- Spreads clean water evenly along the roller mop of a floor robot.
- Datum: the water inlet in the carriage above; x along the roller, y toward its axis, z = 0 on the carriage's flat underside.
- The carriage is PBT with 30% glass. Its underside has a seat 264.2 by 8.2 mm, 0.4 mm deep, corners 3.1 mm. Above the seat is a channel 236 mm long, 4.4 wide and 2 deep, fed at its middle through a 1.8 mm hole.
- Roller: 45 mm across, 293 mm long, axis at y = 8, z = -25.5. The part must not touch its pile.
- A small dosing pump gives a slow flow at low pressure. The joint to the carriage must be watertight for life.
- 200,000 a year.

Even wetting needs a channel that is much larger than the holes it feeds. I add a trough 1.5 mm deep to the carriage's 2 mm, so the section is 4.4 × 3.5 = 15 mm² as far as the channel runs. The five holes on each side total 4.4 mm², less than a third of that.

There are ten holes, 28 mm apart, from x = -126 to 126. The four nearest the inlet are 1.0 mm and the others 1.1 mm, to make up for the pressure lost on the way. How even the flow is remains to be tested.

The bar is PBT with 30% glass, like the carriage, so that the two can be welded. A rim 1.8 mm wide surrounds the trough for the joint, and the seat locates the bar with 0.1 mm of play all round. The rim is flat and has no bead to melt down, so I have it welded by laser, in a closed seam round the trough. The light comes from below through the bar's 2.7 mm and melts the joint, while a clamp holds the rim flat on the seat. Carbon black in the bar would stop the light before it reached the joint, so the bar is of a laser-transparent grade of this PBT, which must pass at least 15% of the laser's light through 2.7 mm. The carriage has to absorb the light: I ask its designer for a grade coloured with carbon black.

It is 2.7 mm thick, with 1.2 mm under the trough, and stays about 1 mm off the pile. Trough and holes all open along the mould's pull.

CAD program (build123d, mm):

```python
"""Water bar, in the robot's coordinates: the brief's datum lies at x = 0, y = NOZZLE_Y, z = CARRIAGE_ROOF."""

from build123d import *

DRAFT = 0.6
CARRIAGE_ROOF = 48
NOZZLE_Y = 76


def polygon(points, r=0):
    turn = sum(a[0] * b[1] - a[1] * b[0] for a, b in zip(points, [*points[1:], points[0]]))
    face = Face(Wire.make_polygon(points if turn > 0 else points[::-1]))
    return face.fillet_2d(r, face.vertices()) if r else face


def rect(x0, x1, y0, y1, r=0, grow=0):
    (x0, x1), (y0, y1) = sorted((x0, x1)), sorted((y0, y1))
    return polygon([(x0 - grow, y0 - grow), (x1 + grow, y0 - grow), (x1 + grow, y1 + grow), (x0 - grow, y1 + grow)], r and r + grow)


def disc(x, y, d):
    return Face(Wire.make_circle(d / 2, Plane((x, y, 0))))


def prisms(faces, z0, z1, draft=DRAFT):
    """The sketches extruded from level z0 to z1; they narrow toward z1."""
    solids = [extrude(f, abs(z1 - z0), dir=(0, 0, 1), taper=draft, mode=Mode.PRIVATE).solid() for f in (faces if isinstance(faces, list) else [faces])]
    return [Pos(0, 0, z0) * (s if z1 > z0 else s.mirror(Plane.XY)) for s in solids]


def pocket(faces, z0, z1, draft=DRAFT):
    add(prisms(faces, z0, z1, draft), mode=Mode.SUBTRACT)


def pierce(faces, z0, z1):
    pocket(faces, z0, z1, 0)


def level(face, z):
    return Pos(0, 0, z) * face


WATER_BAR = (-132, 132, NOZZLE_Y - 4, NOZZLE_Y + 4)
WATER_BAR_TOP = CARRIAGE_ROOF + 0.4
WATER_BAR_UNDER = WATER_BAR_TOP - 2.7
WATER_HOLES = [(s * 28 * (k + 0.5), NOZZLE_Y, d) for k, d in enumerate((1, 1, 1.1, 1.1, 1.1)) for s in (-1, 1)]  # wider away from the feed, so that all give alike

# PBT-GF30 of a laser-transparent grade: the rim is welded to the carriage through the bar
with BuildPart() as bar:
    extrude(level(rect(*WATER_BAR, 3), WATER_BAR_UNDER), WATER_BAR_TOP - WATER_BAR_UNDER)
    pierce(rect(*WATER_BAR, 3, -1.8), WATER_BAR_TOP - 1.5, WATER_BAR_TOP)
    pierce([disc(*hole) for hole in WATER_HOLES], WATER_BAR_UNDER, WATER_BAR_TOP)

result = bar.part
```
